Two batteries lie beneath the boarding step of an outdoor ride, under a metal tread plate that lifts off for service. This part keeps rain out of the opening. Dimensions run from the centre of the plate's four screws, which sit at ±142 mm across and ±85 mm along.

The opening is 244 mm wide, from 117 mm ahead to 113 mm behind, with 20 mm corner radii. The plate is 304 mm wide and reaches 128 mm ahead and 135 mm behind, its corners cut off. Spacers of 8 mm diameter round the screws stand on steel under the deck, pass up through 8.5 mm holes in it, and carry the plate 2 mm above it. The plate is 4.76 mm aluminium and must bear a person of 1,150 N; between its screws it can bend onto this part. It is opened and shut many times; 200 are needed yearly.

The spacers fix a 2 mm gap, so the seal only has to fill it with a light, lasting squeeze. Closed-cell foam of 3 mm is pressed down by a third. That takes up an uneven formed deck without bowing the plate between its screws. A person does bow it: 1,150 N in the middle of the 284 mm between screws would bend it about 3 mm if nothing propped it. The foam in front and behind is then trodden flatter than 2 mm and bears part of the weight. At each service, see that it still springs back to well over 2 mm, and renew it if it does not.

The outline is the plate's own, so nothing sticks out for shoes to tear. The inside follows the opening, so a battery lifts out without catching on the foam. That leaves a band 30 mm wide at the sides, 22 behind and 11 at its narrowest, in front.

The four holes are 8.5 mm, to slip over the spacers. They lie outside the opening with nearly 16 mm of foam between. Water that runs down a screw does not meet the seal, though: it follows the spacer through the deck's own hole, onto the steel about 30 mm beside the batteries. A rubber-faced sealing washer must go under each screw head to keep it out. The laser cuts the seal in one piece, with no joint to leak.

CAD program (CadQuery, mm):

```python
"""Tread gasket. Keeps the rain off the front batteries

It lies on z = 0. The centre of the plate's four screws is at x = 0, y = -515, and -y is ahead.
"""

import cadquery as cq

SLEEVE_HOLE = 8.5
TREAD = [(116, -643), (152, -612), (152, -412), (118, -380)]
TREAD_R = 4
GASKET_T = 3
TREAD_Y = -515


def whole(half):
    """A symmetric outline from its right half."""
    return half + [(-u, v) for u, v in reversed(half)]


SERVICE_OPENING = (-122, 122, -632, -402)  # under the tread plate
SERVICE_OPENING_R = 20

u0, u1, v0, v1 = SERVICE_OPENING
opening = (
    cq.Workplane("XY")
    .center((u0 + u1) / 2, (v0 + v1) / 2)
    .rect(u1 - u0, v1 - v0)
    .extrude(GASKET_T)
    .edges("|Z")
    .fillet(SERVICE_OPENING_R)
)

result = (
    cq.Workplane("XY")
    .polyline(whole(TREAD))
    .close()
    .extrude(GASKET_T)
    .edges("|Z")
    .fillet(TREAD_R)
    .cut(opening)
    .faces(">Z")
    .workplane(origin=(0, TREAD_Y, GASKET_T))
    .rarray(284, 170, 2, 2)
    .hole(SLEEVE_HOLE)
)
```
